We need 500 a year of the part that holds a vice's screw endways at the front of its bed. Positions are from the screw's axis, x across and z up.

- Bed end: flat aluminium, z −11 to +10, with a 16 mm channel round the screw. Two M4 threads at x ±13.5, z −4.
- Screw: an 8 mm journal turns through the part. A 14 mm collar bears on the inside and the handwheel's 17 mm hub on the outside.
- Jaw: slides along the bed on undercut flanks, 42 mm across at the top and 35 mm at z +3.3, with a 4 mm strip between it and the left flank. At full opening it must stop against this part.
- Load: about 50 N either way while work is being centred. A hand turning on gently at the stop (0.5 N m) pushes the jaw outward with 500 N.
- Open to chips and hands.

Everything here lies in one plane, so a flat plate does it, cut by laser from S235 and blackened. It needs no machining.

The plate is 42 mm wide and 19 mm high, 1 mm inside the bed's top and bottom. Its sides are straight, while the bed's flanks run inward. At full opening the jaw meets the corner that stands out past the right flank, and its strip meets the left one.

There the jaw pushes outward at the corners and the hub holds the middle. Between the hub's edges the bending is 250 N × 10.5 mm, and the screw's hole leaves 10.7 mm of the height to carry it. At 3 mm thick that is 164 MPa; at 2 mm it would be 368 MPa, past yield. The 8.3 mm hole clears the journal by 0.15 mm all round, so the plate takes thrust and doesn't steer the screw. The M4 holes are 4.5 mm.

CAD program (CadQuery, mm):

```python
"""End plate. Flat, about the screw's axis: the brief's z is y here, and the plate's thickness is along z. BED_Z, VICE_SCREW_Z and the screws' heights are from the bench."""

import cadquery as cq

BED_Z = (24, 45)
RAIL_HALF = 21
VICE_SCREW_Z = 35
JOURNAL_D = 8
END_PLATE_T = 3
END_PLATE_SCREWS = [(-13.5, 31), (13.5, 31)]
CLEAR = {2: 2.4, 2.5: 2.9, 3: 3.4, 4: 4.5, 5: 5.5, 6: 6.6, 8: 9}

y0, y1 = BED_Z[0] + 1 - VICE_SCREW_Z, BED_Z[1] - VICE_SCREW_Z - 1

plate = (
    cq.Workplane("XY")
    .center(0, (y0 + y1) / 2)
    .rect(2 * RAIL_HALF, y1 - y0)
    .extrude(END_PLATE_T)
    .edges("|Z")
    .fillet(1.5)
)
journal = cq.Workplane("XY").circle(JOURNAL_D / 2 + 0.15).extrude(END_PLATE_T)
screws = (
    cq.Workplane("XY")
    .pushPoints([(x, z - VICE_SCREW_Z) for x, z in END_PLATE_SCREWS])
    .circle(CLEAR[4] / 2)
    .extrude(END_PLATE_T)
)

result = plate.cut(journal).cut(screws)
```
